This is the root of a robot's right thumb, 100 a year. It bears the thumb's 4 mm axle and ties the thumb to the palm's plate, whose face is parallel to the thumb's middle plane and 23.5 mm beside it. The plate has clearance holes for two M2.5 screws, 14.5 mm behind the axle and 4 mm above and below it.

Between its bearings the knuckle must leave 13.6 mm for the first bone's root, which has a 7.5 mm radius. A gear motor of 10 mm diameter lies behind the axle, its centre 8.5 mm below; a 2 mm pin, 8 mm behind and 4.6 below the axle, keeps it from turning. Another 2 mm pin, 3.9 mm ahead and 2.6 above, anchors a link on the side away from the plate. The motor's clutch slips at 2 N m.

Bearing the axle on both sides of the bone calls for a fork. Its ears stand 13.6 mm apart and are 3.2 mm thick, 20 mm overall, with 4.05 mm holes in which the axle turns. The pins' holes are 1.95 mm, so the knurled pins grip there.

The gap between the ears ends 10 mm behind the axle in corners of 2.2 mm radius, so it has its full width to 7.8 mm, past the bone's root. The root runs 0.3 mm from the ear on the plate's side. In a gap that ends at 8.6 mm, with its full width only to 6.4 mm, the root's edge rubs in that corner by some hundredths of a millimetre, before any paint.

From the fork's back a column of 10.4 by 15 mm runs sideways to the plate and takes the two M2.5 threads, 6 mm deep. A push of 80 N on the first bone, 25 mm ahead of the axle, brings the clutch to its 2 N m. About the screws, 14.5 mm behind the axle, it makes 3.16 N m; with the screws 8 mm apart, that comes to 395 N at each, which a joint that is only clamped has to hold by friction. It doesn't: an M2.5 screw clamps with about 1.5 kN, which at a friction of 0.15 holds 225 N, and the thumb slips round as far as the clearance holes let it. So two dowels of 2 x 8 mm tie the column to the plate, level with the axle, 11.8 and 17.8 mm behind it. They take up to 570 N each in shear, which is 180 MPa. They are pressed 4 mm deep into the column's end, whose holes are reamed to 1.99 mm and go 5 mm deep, to leave room for the reamer's lead. The plate's designer is asked for two holes of 2.02 mm at the same places, right through the plate.

Under the back, everything below 2.4 mm under the axle is cut away between the ears. The motor's upper edge is at 3.5 mm, which leaves its barrel 1.1 mm of air. Thin ears and small threads speak for 7075. The piece is milled from bar on three sides, tumbled and painted.

The model, in CadQuery:

```python
"""Right thumb knuckle."""

import cadquery as cq

PITCH = {2: 0.4, 2.5: 0.45, 3: 0.5, 4: 0.7, 5: 0.8, 6: 1, 8: 1.25}  # ISO 261 coarse


def tapped(body, spots, size, depth):
    """Blind threads: the tap drill goes three pitches further, and ends in its point."""
    core, floor = size - PITCH[size], depth + 3 * PITCH[size]
    tool = (
        cq.Workplane("XY")
        .polyline([(0, 0), (size / 2, 0), (size / 2, depth), (core / 2, depth), (core / 2, floor), (0, floor + 0.3 * core)])
        .close()
        .revolve(360, (0, 0), (0, 1))
    )
    for spot in spots:
        body = body.cut(tool.translate(spot))
    return body


PALM_PLATE = 2.5
THUMB_Y = 26
KNUCKLE_PIN = (3.9, 2.6)
EAR = 6.8
PIN_SEAT = 1.95
FORK_R = 2.2
AXLE_RUN = 4.05
WORM_LUG = (-8, -4.6)
THUMB_SCREWS = [(-14.5, -4), (-14.5, 4)]
THUMB_DOWELS, DOWEL_SEAT = [(-11.8, 0), (-17.8, 0)], 1.99  # they keep the thumb from turning on the plate; reamed for a press fit


def pin_holes(body, points, diameter, y0=-12, y1=12):
    pins = cq.Workplane("XZ", origin=(0, y0, 0)).pushPoints(points).circle(diameter / 2).extrude(y0 - y1)
    return body.cut(pins)


def fork_gap(x):
    """The room between a fork's ears, from x on."""
    return cq.Workplane("XY").box(40, 2 * EAR, 40).translate((x + 20, 0, 0)).edges("|Z").fillet(FORK_R)


def knuckle_holes(body):
    body = pin_holes(body, [(0, 0)], AXLE_RUN)
    body = pin_holes(body, [WORM_LUG], PIN_SEAT, -10, 10)
    return pin_holes(body, [KNUCKLE_PIN], PIN_SEAT, 0)


def make_thumb_knuckle():
    foot = PALM_PLATE - THUMB_Y
    knuckle = (
        cq.Workplane("XZ")
        .moveTo(0, -7.5)
        .threePointArc((7.5, 0), (0, 7.5))
        .lineTo(-20, 7.5)
        .lineTo(-20, -7.5)
        .close()
        .extrude(10, both=True)
        .edges("|Y and <X")
        .fillet(3)
    )
    root = (
        cq.Workplane("XY")
        .box(10.4, -10 - foot, 15, centered=False)
        .translate((-20, foot, -7.5))
        .edges("|Y")
        .fillet(3)
    )
    part = knuckle.union(root)
    part = part.cut(fork_gap(-10))  # the gap's corners lie behind the bone's root
    part = part.cut(cq.Workplane("XY").box(30, 2 * EAR, 7.6, centered=False).translate((-30, -EAR, -10)))
    part = tapped(part, [(x, foot, z) for x, z in THUMB_SCREWS], 2.5, 6)
    part = pin_holes(part, THUMB_DOWELS, DOWEL_SEAT, foot, foot + 5)
    return knuckle_holes(part)


result = make_thumb_knuckle()
```
